Grass must enter a rotary mower's deck at the front while stones stay in, so a row of hanging guard chains closes the opening. This part carries the chains. It is welded under the deck's 3 mm top plate, whose front edge is an arc of 568 mm radius about the crankshaft. At both ends it meets side walls whose outer front corners lie 375 mm from the centre line. The chains have links 24 mm wide of 6 mm wire, three to a chain, and each hangs on an M8 bolt. Blade edges run 71.5 mm below the plate's underside, and their tips reach 459 mm from the crankshaft. Expect blows from stones and brush. 300 a year.

I follow the plate's edge with one strip of 3 mm S235, laser-cut flat with its holes and then rolled to 568 mm outside radius. It spans 41.6 degrees to each side, which brings its ends to the side walls 375 mm from the centre line. The curve stiffens the strip and keeps it at least 105 mm clear of the blade tips.

The band is 36 mm deep, so it ends 35.5 mm above the blade edges and leaves the rest of the opening to the chains, which standing grass can push aside.

Twenty-four 9 mm holes stand 3.5 degrees apart, or 35 mm along the arc. That leaves about 11 mm between the links that hang flat and 29 mm between the middle ones, which hang edge-on: enough for them to swing, but little for a large stone. The holes lie 17 mm below the plate, which leaves room for the bolt flanges beside the weld.

The part in OpenSCAD (millimetres):

```openscad
// Chain band. The crankshaft's axis is z, x points forward, and z = 0 is the band's lower edge, 36 below the plate's underside.
// DECK_TOP and CHAIN_Z are heights above the ground.

$fn = 96;

CLEAR_8 = 9;  // clearance hole
DECK_TOP = 228;
DECK_T = 3;
DECK_R = 568;
SKIRT_T = 3;
BAND_H = 36;
BAND_HALF = 41.6;
CHAIN_Z = 208;
FRONT_CHAINS = 24;
CHAIN_STEP = 3.5;
FRONT_CHAIN_ANGLES = [for (i = [0 : FRONT_CHAINS - 1]) (i - (FRONT_CHAINS - 1) / 2) * CHAIN_STEP];

// A strip rolled to the inner radius r, evenly about +x, standing on z = 0.
module rolled(r, t, high, half_angle) {
    rotate([0, 0, -half_angle])
        rotate_extrude(angle = 2 * half_angle, $fn = 720)
            translate([r, 0])
                square([t, high]);
}

module chain_holes(r, angles, z) {
    for (a = angles)
        rotate([0, 0, a])
            translate([r - 10, 0, z])
                rotate([0, 90, 0])
                    cylinder(d = CLEAR_8, h = 20);
}

difference() {
    rolled(DECK_R - SKIRT_T, SKIRT_T, BAND_H, BAND_HALF);
    chain_holes(DECK_R, FRONT_CHAIN_ANGLES, CHAIN_Z - DECK_TOP + DECK_T + BAND_H);
}
```
